- Front panel of a built-in outdoor gas burner. It carries the dials and closes the front.
- Datum: the counter's front face, the box's underside and the centreline.
- Two valve stems at 60 mm either side of centre. Tapped M4 bosses, 22 mm either side of each stem, end in a plane that leans back 30°; the stems cross it at right angles, 54.6 mm forward and 94.3 mm up.
- An 81.5 mm bezel covers each dial. Light from behind passes through a gasket of 30 mm bore and 36 mm outside.
- A 16 mm push button with an 18 mm collar sits in the same row.
- M4 threads at 90 mm either side, 33.5 mm forward and 143.9 mm up, in tabs that face forward and down at 45°.
- A vertical lip to lie against: on the datum face, 190 to 198 mm up.
- A sliding tray passes below, its top 15 mm up.
- The rim behind is 318 mm wide.
- A 1 mm end cap is welded inside each end of the panel, flush with it, and screwed to the box's side. Each cap has three vents of 36 × 4.4 mm.
- Burners draw about 1 litre of air a second from behind the panel. Rain must stay out.
- 2,000 a year.

The panel must hold a flat dial face, breathe, and shed rain. It is 1 mm 304 sheet, laser-cut flat, folded and brushed. The outside radii of 25 mm at the nose and 35 mm at the chin need radius tools.

The 116 mm face leaves 4 mm of flat below the bezels before the chin begins. Its M4 holes are 5.5 mm, so the bezel screws can follow the valves.

Above the face the sheet turns forward under the nose. Nine slots of 20 × 4.4 mm sit on that sloping underside, sheltered from rain. The second and eighth take the tab screws. The other seven give 590 mm², so even without the end caps' vents a litre a second enters at 1.7 m/s.

An 8 mm lip at the top lies against the box. A 28 mm return at the bottom stiffens the edge and clears the tray by 1 mm.

The part in CadQuery (millimetres):

```python
"""Control panel."""

from math import radians, tan
import cadquery as cq

T = 1
WIDTH, RIM_Z = 318, 198
LIP = 8
M4_WIDE_HOLE = 5.5
BUTTON_HOLE = 16.2
TILT, UNDER_SLOPE = 30, 45
CREASE_Y, CREASE_Z, PANEL_Z = -30, 139, 16
UNDER_L, FACE_L, NOSE_R, CHIN_R = 50.5, 116, 25, 35
SLOT_L, SLOT_W, SLOT_PITCH, SLOTS, SLOT_UP = 20, 4.4, 30, 9, 6
PANEL_RETURN = 28
KNOB_X, KNOB_DROP, BUTTON_X = 60, 51, 125
WINDOW_D = 30
TIE_X = 22
UNDERSIDE = cq.Location((0, CREASE_Y, CREASE_Z), (1, 0, 0), 90 + UNDER_SLOPE)
FACE = cq.Location((0, CREASE_Y, CREASE_Z), (1, 0, 0), 90 - TILT)
DIALS = FACE * cq.Location((0, -KNOB_DROP, 0))


def yz(frame, y):
    at = (frame * cq.Location((0, y, 0))).toTuple()[0]
    return at[1], at[2]


def sheet_section(plane, points, large, t):
    """A bent sheet that lies left of a line of corner points; large: corner number to its radius on that line."""
    line = [cq.Vector(y, z, 0) for y, z in points]
    lefts = [cq.Vector(0, 0, 1).cross(b - a).normalized() for a, b in zip(line, line[1:])]
    beside = [p + (a + b) * (t / (1 + a.dot(b))) for p, a, b in zip(line, lefts[:1] + lefts, lefts + lefts[-1:])]

    line_radii, beside_radii = [0], [0]
    for i, (a, b) in enumerate(zip(lefts, lefts[1:]), 1):
        radius, step = (2 * t, -t) if a.cross(b).z > 0 else (t, t)
        line_radii.append(large.get(i, radius))
        beside_radii.append(large.get(i, radius) + step)
    line_radii.append(0)
    beside_radii.append(0)

    corners = line + beside[::-1]
    radii = line_radii + beside_radii[::-1]
    section = plane.moveTo(corners[0].x, corners[0].y)
    for i in range(1, len(corners)):
        corner, radius = corners[i], radii[i]
        if radius == 0:
            section = section.lineTo(corner.x, corner.y)
            continue
        before = (corner - corners[i - 1]).normalized()
        after = (corners[i + 1] - corner).normalized()
        setback = radius * tan(before.getAngle(after) / 2)
        start, end = corner - before * setback, corner + after * setback
        section = section.lineTo(start.x, start.y).tangentArcPoint((end.x, end.y), relative=False)
    return section.close()


def panel_section():
    """Corner points of the panel's outer face, and the large radii of nose and chin."""
    chin = yz(FACE, -FACE_L)
    heel = chin[0] + (chin[1] - PANEL_Z) * tan(radians(TILT))
    points = [(0, RIM_Z - LIP), (0, RIM_Z), yz(UNDERSIDE, UNDER_L), (CREASE_Y, CREASE_Z), chin,
              (heel, PANEL_Z), (heel + PANEL_RETURN, PANEL_Z)]
    return points, {2: NOSE_R, 4: CHIN_R}


points, large = panel_section()
panel = sheet_section(cq.Workplane("YZ", origin=(-WIDTH / 2, 0, 0)), points, large, T).extrude(WIDTH)

slots = (
    cq.Workplane(cq.Plane(UNDERSIDE * cq.Location((0, SLOT_UP, 0))))
    .rarray(SLOT_PITCH, 1, SLOTS, 1)
    .slot2D(SLOT_L, SLOT_W)
    .extrude(-T)
)

dials = (
    cq.Workplane(cq.Plane(DIALS))
    .pushPoints([(-KNOB_X, 0), (KNOB_X, 0)])
    .circle(WINDOW_D / 2)
    .pushPoints([(knob + tie, 0) for knob in (-KNOB_X, KNOB_X) for tie in (-TIE_X, TIE_X)])
    .circle(M4_WIDE_HOLE / 2)
    .pushPoints([(BUTTON_X, 0)])  # 16 mm panel switch
    .circle(BUTTON_HOLE / 2)
    .extrude(-T)
)

result = panel.cut(slots).cut(dials)
```
